- The face on which integrators bolt brackets or tools of up to 200 kg, on top of a vehicle's lifting platform.
- Datum: the centre of the tool pattern.
- Tools use four M12 screws on 200 x 200 mm and two 10 mm dowels at x ±100, y 0.
- It is welded on a 5 mm platform sheet with a window of 280 x 280 mm, centred on the datum, so screws may come through.
- The sheet ends at y -265, and from there to y -165 it is only 440 mm wide.
- Below the sheet, two upright side plates carry the load, at x ±195 to ±210. Brackets outside them reach to x ±280.
- Tools are changed often, in wet and dusty tunnels.
- 3 a year.

The 5 mm sheet would give an M12 screw fewer than three threads. A separate plate of 12 mm gives nearly seven, and only this area pays for the thickness.

It has to bridge the window and bring the load to the side plates. At 530 wide it covers both and ends 55 mm outside them, over a bracket on each side. With half the payload, about 1 kN, 95 mm from a side plate, the 540 mm length, less the 80 mm hole, bends at only about 9 MPa. So stiffness and thread decide, not strength.

S355 is cut from plate with corners of 90 mm radius. At the sheet's narrow end the plate hangs 5 mm past it, and its two corners up to 45 mm past the sides; there the weld runs underneath, along the sheet's edge. An 80 mm hole in the middle passes a tool's leads down through the window.

The four threads are tapped, and the dowel holes reamed, so a changed tool returns to its place.

The model, in CadQuery:

```python
"""Tool plate. Tool face: four M12 on 200 x 200 and two dowel holes"""

import cadquery as cq

TOOL_PLATE = (530, 540, 12)
TOOL_PITCH = 200
TOOL_DOWEL = 10

result = (
    cq.Workplane("XY")
    .box(*TOOL_PLATE, centered=(True, True, False))
    .edges("|Z")
    .fillet(90)
    .faces(">Z")
    .workplane(origin=(0, 0, TOOL_PLATE[2]))
    .rarray(TOOL_PITCH, TOOL_PITCH, 2, 2)
    .hole(12)
    .faces(">Z")
    .workplane(origin=(0, 0, TOOL_PLATE[2]))
    .rarray(TOOL_PITCH, 1, 2, 1)
    .hole(TOOL_DOWEL)
    .faces(">Z")
    .workplane(origin=(0, 0, TOOL_PLATE[2]))
    .hole(2 * 40)
)
```
